This sill trims the first part of a kiosk's front left corner, between a curved skin below and a curved window above. Datum: the corner's upright axis at counter height, with 0° facing front. Your piece runs from 0° to 57°.

Its height follows an arc in the unrolled corner: level at 0°, radius 649.5 mm, which puts it 107.7 up at 57°. Heights below count from that curve. The skin covers radius 358 to 360 and ends at −50.3; the sill must lap behind it. The pane covers radius 344.5 to 349.5 from 4° on, with its foot at −12, and needs 2 mm of sealant under and outside it. The counter ends at radius 343, from 45° at 357.

At 0° a straight sill butts on: 17 deep, from 0 to −62, with a top land from radius 343 to 354. The whole pane weighs 3 kg. Wet wiping daily; 50 a year.

The section stays upright while it turns and climbs, so no straight bar or simple bend gives it. At 50 a year a mould doesn't pay, and powder-printed PA12 needs none and stands the wet cloth.

The outline matches the straight sill at 0°, so the joint shows no step. From 3.7° on, an open rebate 14 mm deep is cut out to radius 351.5. That leaves 2 mm of sealant under the pane's foot and 2 mm outside it. The remaining outer lip is 2.5 mm thick at its top and 4.5 at its root.

Below −50 the face steps in to radius 357.9 and runs 12 mm down behind the skin. This tongue locates the skin with 0.1 mm of play and gives the adhesive a face. The back stays at radius 343, against the counter; at 45°, where the counter widens, the sill's lower edge has risen 2.8 mm clear of it.

The part in CadQuery (millimetres):

```python
"""Left lower sill."""

from math import cos, radians, sin, sqrt
import cadquery as cq

CORNER = 360
SKIN = 2
SILL_DEEP = 17
SILL_LAND = 11
SILL_HIGH = 50
SILL_LAP = 12
SWOOP, WINDOW_T, WINDOW_START = 330, 5, 4  # rise of the sill round a corner; degrees before the window begins
WINDOW_SET, WINDOW_REBATE, WINDOW_BED = 15.5, 14, 2  # a window lies on an elastic bed, in the sill's open rebate and on the ceiling's edge
WINDOW_R = CORNER - WINDOW_SET + WINDOW_T


def figure(points, plane):
    """A closed outline on a plane."""
    return cq.Wire.makePolygon([plane.toWorldCoords(p) for p in points], close=True)


def swoop(angle):
    """Rise of the sill this far round a corner: an arc in the unrolled panel."""
    run = radians(90) * CORNER
    r = (run ** 2 + SWOOP ** 2) / (2 * SWOOP)
    return r - sqrt(r * r - (run * angle / 90) ** 2)


def corner_plane(side, angle, z=0):
    """The upright plane this far round a corner from the front; x points outward."""
    out = cq.Vector(side * sin(radians(angle)), -cos(radians(angle)), 0)
    return cq.Plane(origin=(0, 0, z), xDir=out, normal=out.cross(cq.Vector(0, 0, 1)))


def sill_section(r=0):
    low = -SILL_HIGH - SILL_LAP
    return [(r - SILL_DEEP, 0), (r - SILL_DEEP + SILL_LAND, 0), (r - 4, -14), (r, 8 - SILL_HIGH), (r, -SILL_HIGH),
            (r - SKIN - 0.1, -SILL_HIGH), (r - SKIN - 0.1, low), (r - SILL_DEEP, low)]


def along_swoop(side, points, start, end):
    """A section carried round a corner at the sill's height."""
    steps = round((end - start) / 5)
    angles = [start + (end - start) * k / steps for k in range(steps + 1)]
    sections = [figure(points, corner_plane(side, a, swoop(a))) for a in angles]
    return cq.Workplane(obj=cq.Solid.makeLoft(sections))


SILL_JOINT = 57  # a corner's sill is two prints
side = -1
start = 0
end = SILL_JOINT

inner, outer = CORNER - 2 * SILL_DEEP, WINDOW_R + WINDOW_BED
rebate = [(inner, -WINDOW_REBATE), (outer, -WINDOW_REBATE), (outer, 5), (inner, 5)]

result = along_swoop(side, sill_section(CORNER), start, end).cut(
    along_swoop(side, rebate, max(start - 1, WINDOW_START - 0.3), end + 1)
)
```
